A spring disc holds a cassette platform down on each of its three levelling balls. When a hand tips the platform, a stop must catch the disc before it is overbent. Depths are below the platform plate's underside, on the ball's axis.

- The disc, 34 across and 0.8 thick, lies against the plate. Two M3 screws, 13.5 either side of the axis, hold disc and stop together.
- The ball's shoulder already holds the disc's middle 0.5 down. The stop must catch it after 0.3 more, and leave the disc free between its screws until then.
- The ball end, 6.6 across, passes through the stop from below. The screw's 10 mm thread begins at 4.3.
- The frame's pocket is 34 long, 16 across its middle and 7 at its ends. At the lowest setting its floor is at 4.2.
- The lift is 105 N, and nothing may stay bent.
- Near grease and isopropanol; 450 a year.

The stop is a small bridge under the disc, 33 long, with a pad at each screw. Between the pads its face lies 0.8 lower: 0.5 for the bend that the disc already has, and 0.3 before it is caught. Pads and face are milled in one set-up, because that step decides when the stop acts.

The middle widens to 15 round a bore of 7 that passes the ball end, so 8 of width carries the load. The pads' inner edges are 21 apart. If the stop takes the whole 105 N, it sees 105 × 21 / 4 over 8 × 2² / 6, or 103 MPa. That leaves 303 stainless unbent without heat treatment.

At 2 thick, the bridge ends 3.6 below the plate. It clears the thread by 0.7, and the pocket's floor by 0.6 at the lowest setting. Its ends are only 6 wide, to fit the pocket.

Stainless flat bar needs no coating against wiping.

CAD program (CadQuery, mm):

```python
"""Hold-down stop.

z = 0 is its lower face, 3.6 below the plate's underside; +z points up to the plate, along the ball's axis.
"""

import cadquery as cq

CLEAR = {2: 2.4, 2.5: 2.9, 3: 3.4, 4: 4.5, 5: 5.5, 6: 6.6}
SMALL_MILLED_R = 3.5
LEAF_D = 34
LEAF_SCREW_PITCH = 27
STOP_D, STOP_BORE, STOP_W, STOP_T = 15, 7, 6, 2  # a stiff bridge under each disc, held by the disc's screws; the ball passes its bore
STOP_GAP = 0.8  # it catches the disc's hub when the deck has risen 0.3 off the ball, at any setting of the screw

top = STOP_T + STOP_GAP
stop = (
    cq.Workplane("XY")
    .slot2D(LEAF_SCREW_PITCH + STOP_W, STOP_W, 90)
    .extrude(top)
    .union(cq.Workplane("XY").circle(STOP_D / 2).extrude(top))
    .edges("|Z")
    .edges(cq.selectors.BoxSelector((-STOP_W, -STOP_D / 2, 0), (STOP_W, STOP_D / 2, top)))
    .fillet(SMALL_MILLED_R)
)

# a pad stays under each screw
stop = stop.cut(
    cq.Workplane("XY", origin=(0, 0, STOP_T))
    .box(LEAF_D, LEAF_SCREW_PITCH - STOP_W, STOP_GAP, centered=(True, True, False))
)

stop = (
    stop.faces("<Z")
    .workplane(origin=(0, 0, 0))
    .hole(STOP_BORE)
    .pushPoints([(0, -LEAF_SCREW_PITCH / 2), (0, LEAF_SCREW_PITCH / 2)])
    .hole(CLEAR[3])
)

result = stop
```
